- This link carries a robot's wrist and both wrist motors. Distances run forward from the elbow centre, along the roll axis.
- Roll reducer: 54 mm output disc, face at 66, twelve M4 on a 38 circle. A cable liner with a 29 mm flange sits in it.
- Bend axis: horizontal, at 250. The wrist is 24 wide there, its nose 60 across, and it swings 135° each way.
- Bend reducer on one side: 40 body, 41 square flange seated 30 off centre, four M3 on a 46.5 circle.
- Bearing on the other side: 47 outside, 7 wide, inner face 24 off centre; in line within 0.02.
- Two motors lie across, 40 square and 79 long, centred at 135, 20.5 above and below the roll axis. Their sliding plates sit 32 off centre, the upper one on the bend reducer's side, the lower one opposite.
- An M8 bumper, seated at 189 on the roll axis, stops the wrist.
- Side covers and a port hood on top close it.
- Peak torque: roll 21 N m, bend 8.3. Payload 3 kg.
- 1,200 a year.

Two motors side by side need 81 mm of height, so the body is 92 mm high with 4 mm walls. Ahead of them it narrows to a fork round the wrist. I cast it in A356 in a gravity die round one sand core, because the room inside is longer than its openings. The two bend seats are line bored to hold 0.02.

The awkward joint is the one to the roll reducer, whose screws lie inside, behind the fork's root. I put six 8 mm holes through the root, so a long driver passes between the prongs. It reaches only six of the twelve threads. At 21 N m on a 19 mm radius each screw's share is 184 N, which friction under an M4 head carries.

The bumper's boss stands 8 mm out of the root. Scoops behind the fork give the wrist's nose room at the ends of its swing. Windows through both sides let the motors in, and the covers close them.

The part in build123d (millimetres):

```python
"""Forearm.

The origin is the elbow centre; forward is -x and up is +z, so the bend axis, at 250, lies at x = -250.
J4 is the roll joint and J5 the bend joint; J1 is the arm's base joint, whose liner has the same pin.
"""

import math
from collections import namedtuple
from build123d import *

Holes = namedtuple("Holes", "face points d depth kind")  # into the face; kind: drilled, flat, reamed, tapped (through) or blind (tapped)
Bore = namedtuple("Bore", "face steps")  # steps: diameter, depth, and whether it is a fit with a lead-in
Groove = namedtuple("Groove", "face start end width depth")  # what one stroke of an end mill leaves
FLAT, SIDE, END = Plane.XY.location, Plane.XZ.location, Plane.YZ.location


def facing(at, out, x=(1, 0, 0)):
    return Plane(at, x_dir=x, z_dir=out).location


def polar(r, angle):
    return r * math.cos(math.radians(angle)), r * math.sin(math.radians(angle))


def cheek(y, x=0, z=0, turn=0, inward=False):
    """A frame on the plane y that looks away from the arm's middle, its x turned from +x toward +z."""
    c, s = polar(1, turn)
    return facing((x, y, z), (0, -y if inward else y, 0), (c, 0, s))


def above(z, x=0, y=0):
    return Pos(x, y, z)


def below(z, x=0, y=0):
    return facing((x, y, z), (0, 0, -1))


def ahead(x, y=0, z=0):
    return facing((x, y, z), (-1, 0, 0), (0, 0, 1))


def behind(x, y=0, z=0):
    return facing((x, y, z), (1, 0, 0), (0, 1, 0))


def ring(pcd, count, start=0):
    return [polar(pcd / 2, start + 360 * k / count) for k in range(count)]


def pairs(*points):
    """Each point and its mirror image across x."""
    return [(x, way * y) for x, y in points for way in (1, -1)]


def along(*points):
    """An outline from its upper half, right to left, mirrored across x."""
    return [*points, *[(p[0], -p[1], *p[2:]) for p in points[::-1] if p[1]]]


FOREARM = 250
PITCH = {2.5: 0.45, 3: 0.5, 4: 0.7, 5: 0.8, 6: 1, 8: 1.25, 9: 0.5, 10: 1}  # M9 and M10 are fine threads
CLEAR = {2.5: 2.9, 3: 3.4, 4: 4.5, 5: 5.5, 6: 6.6}
LEAD_IN = 0.5
TIGHT = 0.02
DRAFT = math.tan(math.radians(1.1))
PAST = 12  # a cored room runs this far out of its opening
MARK = 3  # each joint has a notch or a reamed hole on both its sides; at zero they are in line and take a gauge
Reducer = namedtuple("Reducer", "size od flange pcd count screw body tail depth out disc out_pcd out_count out_screw shaft reach bore")
REDUCER_J1 = Reducer(25, od=125, flange=9, pcd=112, count=12, screw=4, body=90, tail=90, depth=36, out=12.5, disc=76, out_pcd=57, out_count=12, out_screw=4, shaft=42, reach=43, bore=29)
REDUCER_J4 = Reducer(17, od=84, flange=7, pcd=74, count=12, screw=3, body=64, tail=64, depth=25, out=12, disc=54, out_pcd=38, out_count=12, out_screw=4, shaft=37, reach=30.5, bore=24)
REDUCER_J5 = Reducer(11, od=41, flange=3.5, pcd=46.5, count=4, screw=3, body=40, tail=19, depth=2, out=21.5, disc=34, out_pcd=27, out_count=12, out_screw=3, shaft=6, reach=10.5, bore=0)


def output_points(unit):
    return ring(unit.out_pcd, unit.out_count, 180 / unit.out_count)


BUMPER, BUMPER_SCREW = 20, (8, 10)  # of J5: hard urethane, bonded round a cap screw's head
TURRET_FOOT = 197
J1_LINER, J4_LINER, LINER_FLANGE = (44, 28, 25, 74), (29, 23, 20, 56), 2  # flange, outside, bore, length
J1_SEAT = Bore(below(TURRET_FOOT), [(REDUCER_J1.disc, 2.5, True), (J1_LINER[0], 2.5 + LINER_FLANGE, True), (38, 12, False)])
LINER_PIN = (2, 6)  # it keys a liner's flange against the twist of the harness
J1_PIN_HOLE = Holes(J1_SEAT.face, [(J1_LINER[0] / 2, 0)], LINER_PIN[0], J1_SEAT.steps[0][1] + LINER_PIN[1], "reamed")
FOREARM_BACK, FOREARM_HALF, FOREARM_SEAM, TIP = -63.5, 46, 42, 30.5
FOREARM_WAIST = [(-172, FOREARM_HALF - 12, 12), (-232, TIP + 100, -100), (-FOREARM, 0, TIP)]
BEVEL, BEVEL_FULL, BEVEL_END = 8, -80, -110  # the long edges at the elbow end
WRIST_GAP, WRIST_ROOT, WRIST_BOSS, WRIST_SCOOP = 31.5, -181, 13.5, 32.5
FOREARM_WALL, FOREARM_BULKHEAD, FOREARM_POCKET, FOREARM_SEAT = 4, -73, 35.5, 32
FOREARM_WINDOW = -158
PLATE_POCKET = (-168.5, -95)
WRIST_HALF = 12
J5_AT = cheek(WRIST_HALF + REDUCER_J5.out, -FOREARM, inward=True)
FOREARM_SCREWS = [(-68.5, 0), (-FOREARM - 27, 0), *pairs((-174, 41), (-238, 26.5))]
FOREARM_TAPS = [Holes(cheek(way * FOREARM_SEAM), FOREARM_SCREWS, 3, 7, "blind") for way in (1, -1)]
WRIST_PLATE_TAPS = [Holes(cheek(way * FOREARM_SEAT), [(-162, -33), (-162, -12), (-102, -34)], 3, 6.5, "tapped") for way in (1, -1)]
J4_PAD, J4_PAD_FACE = 48, -75.5  # milled seat of the screws inside the bulkhead
J4_SEAT = Bore(behind(FOREARM_BACK), [(REDUCER_J4.disc, 2.5, True), (J4_LINER[0], 2.5 + LINER_FLANGE, True), (26, FOREARM_BACK - J4_PAD_FACE + 0.5, False)])
J4_PIN_HOLE = J1_PIN_HOLE._replace(face=J4_SEAT.face, points=[(J4_LINER[0] / 2, 0)])
J4_SCREWS = [p for k, p in enumerate(output_points(REDUCER_J4)) if k % 6 < 3]  # the six threads that a driver reaches between the fork's prongs
J4_OUT_HOLES = Holes(ahead(J4_PAD_FACE) * Rot(0, 0, -45), J4_SCREWS, CLEAR[4], 10, "drilled")
DRIVER_HOLES = Holes(ahead(WRIST_ROOT) * Rot(0, 0, -45), J4_SCREWS, 8, 8, "drilled")
J5_BUMPER_TAP = Holes(ahead(WRIST_ROOT - 8), [(0, 0)], BUMPER_SCREW[0], 13, "tapped")  # the nose ring meets the bumper 0.5 degrees past J5's range
FOREARM_EARTH_TAP = Holes(cheek(22, -100, -33), [(0, 0)], 4, 10, "tapped")
CLIP_POST_TAP = Holes(above(-31.7, -84.5, -12), [(0, 0)], 4, 9, "blind")
CLIP_POST_SEAT = Holes(CLIP_POST_TAP.face * above(80), [(0, 0)], 10.5, 80, "flat")  # sunk through the roof, under the hood
FOREARM_BRACKET_TAPS = [Holes(above(z), pairs((x, 38)), 4, 10, "tapped") for x, z in ((-FOREARM, TIP), (-167, FOREARM_HALF))]
FOREARM_NOTCH = Groove(behind(FOREARM_BACK), (0, FOREARM_HALF + 2 * MARK), (0, FOREARM_HALF), MARK, 2.5)
FORK_NOTCH = Groove(above(TIP, -FOREARM), (0, MARK - WRIST_BOSS), (0, -24), MARK, 1.5)
J5_FLOOR = J5_AT.position.Y - REDUCER_J5.flange
J5_BORE = Bore(cheek(J5_FLOOR, -FOREARM), [(REDUCER_J5.body, J5_FLOOR - WRIST_BOSS + 1, True)])
J5_TAPS = Holes(J5_BORE.face, ring(REDUCER_J5.pcd, REDUCER_J5.count, 45), 3, 9.5, "blind")
WRIST_BEARING, WRIST_BEARING_Y = (35, 47, 7), 24
J5_BEARING_BORE = Bore(cheek(-FOREARM_SEAM, -FOREARM), [(WRIST_BEARING[1] + 1.4, 8, False), (WRIST_BEARING[1] - TIGHT, FOREARM_SEAM - WRIST_BEARING_Y, True), (43, FOREARM_SEAM - WRIST_BOSS + 1, False)])
HOOD_BACK = -66
HOOD_LAND, HOOD_FOOT = along((HOOD_BACK, 32), (-141, 32)), FOREARM_HALF + 1
HOOD_WINDOW = (-101, -84, 26)
HOOD_TAPS = Holes(above(HOOD_FOOT), pairs((-79, 25)), 3, 8, "tapped")


def wrap(circles, grow=0):
    """The outline that runs anticlockwise round circles (x, y, r) and along their tangents."""
    rounds = [(Vector(x, y), r + grow) for x, y, r in circles]
    if len(rounds) == 1:
        return Pos(rounds[0][0]) * Wire.make_circle(rounds[0][1])
    lines = []
    for (a, ra), (b, rb) in zip(rounds, rounds[1:] + rounds[:1]):
        way, lean = (b - a).normalized(), (ra - rb) / (b - a).length
        out = way * lean + Vector(way.Y, -way.X) * math.sqrt(1 - lean ** 2)
        lines.append((a + out * ra, b + out * rb))
    return Wire([edge for (a, b), (c, _) in zip(lines, lines[1:] + lines[:1]) for edge in (Edge.make_line(a, b), Edge.make_tangent_arc(b, b - a, c))])


def corners(points, radius, grow=0):
    """The circles that round the corners of an anticlockwise polygon."""
    points, circles = [Vector(*p) for p in points], []
    for a, b, c in zip(points[-1:] + points[:-1], points, points[1:] + points[:1]):
        u, v = (b - a).normalized(), (c - b).normalized()
        r = math.copysign(radius, u.cross(v).Z)
        centre = b + Vector(u.Y + v.Y, -u.X - v.X) * ((grow - r) / (1 + u.dot(v)))
        circles.append((centre.X, centre.Y, r))
    return circles


def rounded(points, radius, grow=0):
    return wrap(corners(points, radius, grow))


def oblong(x0, x1, y0, y1, radius):
    return rounded([(x0, y0), (x1, y0), (x1, y1), (x0, y1)], radius)


def lug(a, b, radius):
    return wrap([(*a, radius), (*b, radius)])


def prism(face, outline, z0, z1, mode=Mode.ADD):
    extrude(face * Pos(0, 0, z0) * Face(outline), z1 - z0, dir=Plane(face).z_dir, mode=mode)


def taper(face, sections, mode=Mode.ADD):
    """A ruled loft through (height, outline) sections."""
    loft([face * Pos(0, 0, z) * Face(outline) for z, outline in sections], ruled=True, mode=mode)


def turned(face, profile, mode=Mode.ADD):
    """A profile of (radius, height) points, or an outline, revolved about the face's axis."""
    outline = profile if isinstance(profile, Wire) else Wire.make_polygon(profile)
    revolve(face * SIDE * Face(outline), face.z_axis, mode=mode)


def rods(face, points, d, z0, z1, mode=Mode.ADD):
    with Locations([face * Pos(x, y, (z0 + z1) / 2) for x, y in points]):
        Cylinder(d / 2, abs(z1 - z0), mode=mode)


def rod(face, d, z0, z1, mode=Mode.ADD):
    rods(face, [(0, 0)], d, z0, z1, mode)


def drill(*patterns):
    for holes in patterns:
        rods(holes.face, holes.points, holes.d, -holes.depth, 0, Mode.SUBTRACT)
        if holes.kind == "blind":
            rods(holes.face, holes.points, holes.d - PITCH[holes.d], -holes.depth - 3 * PITCH[holes.d], 0, Mode.SUBTRACT)


def bore(*bores):
    for face, steps in bores:
        profile, top = [(0, 0)], 0
        for d, depth, fit in steps:
            mouth = [(d / 2 + LEAD_IN, -top), (d / 2, -top - LEAD_IN)] if fit else [(d / 2, -top)]
            profile += [p for p in mouth if p != profile[-1]] + [(d / 2, -depth)]
            top = depth
        turned(face, profile + [(0, -top)], Mode.SUBTRACT)


def slot(*grooves):
    for face, start, end, width, depth in grooves:
        prism(face, lug(start, end, width / 2), -depth, 0, Mode.SUBTRACT)


def forearm_rim(grow=0):
    """The outline of the forearm's side faces and covers."""
    low = FOREARM_HALF - BEVEL
    return wrap(along((FOREARM_BACK - 6.5, low - 6, 6), (BEVEL_FULL + 1, low + 8, -8), (BEVEL_END - 1.5, FOREARM_HALF - 12, 12), *FOREARM_WAIST), grow)


def wrist_scoops(grow=0):
    for way in (1, -1):
        rod(Pos(-FOREARM, 0, 0) * Rot(0, 90 + way * 45, 0) * Rot(0, 0, 90 - 90 * way), 2 * (WRIST_SCOOP + grow), TIP + 10, 150, Mode.SUBTRACT)


def wrist_gap(half, root):
    gap = corners(along((root, half), (-2 * FOREARM, half)), 8)
    taper(FLAT, [(z, wrap(gap, abs(z) * DRAFT)) for z in (-60, 0, 60)], Mode.SUBTRACT)


def forearm_skin(stock=0):
    def bevelled(cut):
        reach = FOREARM_SEAM + FOREARM_HALF - cut
        return Wire.make_polygon([(reach, 0), (0, reach), (-reach, 0), (0, -reach)])

    with BuildPart() as skin:
        prism(SIDE, wrap(along((FOREARM_BACK + 20, FOREARM_HALF - 12, 12), *FOREARM_WAIST)), -FOREARM_SEAM - stock, FOREARM_SEAM + stock)
        run = (FOREARM + 50 + BEVEL_END) / (BEVEL_FULL - BEVEL_END)
        taper(END, [(-FOREARM - 50, bevelled(-BEVEL * run)), (BEVEL_FULL, bevelled(BEVEL)), (FOREARM_BACK + stock, bevelled(BEVEL))], Mode.INTERSECT)
        wrist_gap(WRIST_GAP, WRIST_ROOT)
        wrist_scoops()
        rod(cheek(WRIST_GAP + 2, -FOREARM), 2 * TIP, -2 * (WRIST_GAP + 2), 0)
        wrist_gap(WRIST_BOSS, WRIST_ROOT - 20)
        rod(J5_BUMPER_TAP.face, BUMPER, -10, min(stock, 1.5))
        taper(HOOD_TAPS.face, [(h, rounded(HOOD_LAND, 2, -h / 5)) for h in (-2, min(stock, 1.5))])
    return skin.part


def forearm_room(stock=0):
    back, web, high = FOREARM_BULKHEAD, FOREARM_SEAT - 6, FOREARM_HALF - FOREARM_WALL
    with BuildPart() as room:
        prism(END, oblong(-web, web, -high, high, 3), WRIST_ROOT + FOREARM_WALL + 0.5, back)
        wrist_scoops(FOREARM_WALL)
        prism(SIDE, oblong(FOREARM_WINDOW, back, -high - 5, high + 5, 3), -FOREARM_SEAM, FOREARM_SEAM)
        for way in (1, -1):
            face = cheek(way * FOREARM_POCKET)
            channel = along((back, 60), (-190, 60), (-224, 19), (-FOREARM, 19))
            prism(face, rounded(channel, 3), 0, FOREARM_SEAM + PAST - FOREARM_POCKET)
            for x, y in FOREARM_SCREWS[2:4]:
                prism(face, lug((x, y), (x, 1.2 * y), 4.5), 0, FOREARM_SEAM + PAST, Mode.SUBTRACT)
            x, y = WRIST_PLATE_TAPS[0].points[-1]
            prism(cheek(way * web), lug((x, y), (x, 1.4 * y), 5), 0, FOREARM_SEAT - web - 1, Mode.SUBTRACT)
            rods(cheek(way * FOREARM_SEAT), [(x, y)], 9, -2, stock, Mode.SUBTRACT)
        rod(J4_OUT_HOLES.face, J4_PAD, -5, stock, Mode.SUBTRACT)
        prism(FOREARM_EARTH_TAP.face, lug((0, 0), (0, 15), 5), -FOREARM_EARTH_TAP.depth, -1, Mode.SUBTRACT)
        rod(FOREARM_EARTH_TAP.face, 9, -2, stock, Mode.SUBTRACT)
        rod(CLIP_POST_TAP.face, 9.5, -15, stock, Mode.SUBTRACT)
        with BuildPart(mode=Mode.INTERSECT):
            prism(SIDE, forearm_rim(-FOREARM_WALL), -100, 100)
            prism(END, oblong(-web - 3, web + 3, -high, high, 3), FOREARM_WINDOW, 0)
    return room.part


def plate_pocket(grow=0):
    high = FOREARM_HALF - FOREARM_WALL
    return corners(along((PLATE_POCKET[1], high - 3.5), (BEVEL_END - 2, high - 0.5), (PLATE_POCKET[0], high - 0.5)), 3.5, grow)


def flange_pocket():
    half = REDUCER_J5.od / 2 + 0.7
    return corners(along((half, half), (-half, half)), 5.5)


front, back, half = HOOD_WINDOW
with BuildPart() as forearm:
    add(forearm_skin())
    add(forearm_room(), mode=Mode.SUBTRACT)
    for taps in WRIST_PLATE_TAPS:
        prism(taps.face, wrap(plate_pocket()), 0, 20, Mode.SUBTRACT)
    prism(J5_BORE.face, wrap(flange_pocket()), 0, 20, Mode.SUBTRACT)
    prism(HOOD_TAPS.face, oblong(front, back, -half, half, 3.5), -FOREARM_WALL - 2, 0, Mode.SUBTRACT)
    bore(J4_SEAT, J5_BORE, J5_BEARING_BORE)
    slot(FOREARM_NOTCH, FORK_NOTCH)
    drill(J4_PIN_HOLE, J4_OUT_HOLES, DRIVER_HOLES, J5_BUMPER_TAP, *FOREARM_TAPS, *WRIST_PLATE_TAPS, J5_TAPS, HOOD_TAPS, FOREARM_EARTH_TAP, *FOREARM_BRACKET_TAPS)
    drill(CLIP_POST_SEAT, CLIP_POST_TAP)

result = forearm.part
```
